A starter battery sits in a tray at the front of an off-road machine. A strap holds it down; this part keeps it from sliding sideways, one at each end.

- Datum: centre of the tray's flat steel floor, 4 mm thick. The part is welded to it.
- Battery: 242 mm long across the machine, 175 mm wide, 15 kg. It must drop in by hand, so leave 0.5 mm at each end.
- Strap posts: 14 mm diameter, 140 mm each side of the datum, in line with the battery's middle.
- Load: three times the battery's weight, sideways. Assume it all acts at the part's top edge.
- Damp, and possible acid splashes.
- 400 a year.

Between the battery's end and the strap post there are only 12 mm, and the weld must fit there too. A thin upright plate suits that better than an angle, whose second leg would run into the post.

I cut it from 4 mm S235 sheet. With its inner face 121.5 mm from the datum, 7.5 mm remain to the post for the weld bead.

It stands 24 mm high, enough to catch the case without making the battery hard to lift in. Three times 15 kg is 440 N. At the top edge that bends the foot with 10.6 Nm, and over 100 mm of length the stress is 40 MPa. The two upper corners have a 6 mm radius, so they don't cut hands or the battery's case. The lower edge stays straight for welding. Bare S235 would rust in the damp and the acid, so the stop is painted together with the tray after welding.

The model, in build123d:

```python
"""Battery stop, drawn lying flat: y is up from the tray's floor, z is the plate's thickness. The origin is at the middle of its foot, not at the tray's centre."""

from math import radians, sin, tan
from build123d import *

def outline(points, radius=0):
    """A closed outline; a third number rounds that corner."""
    flat = [Vector(p[0], p[1]) for p in points]
    corners = []
    for k, p in enumerate(points):
        r = p[2] if len(p) > 2 else radius
        u, v = (flat[k - 1] - flat[k]).normalized(), (flat[(k + 1) % len(flat)] - flat[k]).normalized()
        half = radians(u.get_angle(v)) / 2
        a, b = flat[k] + u * (r / tan(half)), flat[k] + v * (r / tan(half))
        corners.append((a, flat[k] + (u + v).normalized() * (r / sin(half) - r) if r else None, b))
    return closed(corners)


def closed(corners):
    """A face bounded by arcs (start, middle, end) and the lines between them."""
    edges = []
    for (a, middle, b), (c, _, _) in zip(corners, corners[1:] + corners[:1]):
        if middle is not None:
            edges.append(Edge.make_three_point_arc(a, middle, b))
        if (Vector(b) - Vector(c)).length > 1e-6:
            edges.append(Edge.make_line(b, c))
    face = Face(Wire(edges))
    return face if face.normal_at().Z > 0 else -face


def slab(face, z0, z1, mode=Mode.ADD, on=Plane.XY):
    """Extrudes a sketch between two heights."""
    extrude(on.offset(z0) * face, z1 - z0, dir=on.z_dir, mode=mode)


with BuildPart() as stop:
    slab(outline([(-50, 0), (50, 0), (50, 24, 6), (-50, 24, 6)]), 0, 4)

result = stop.part
```
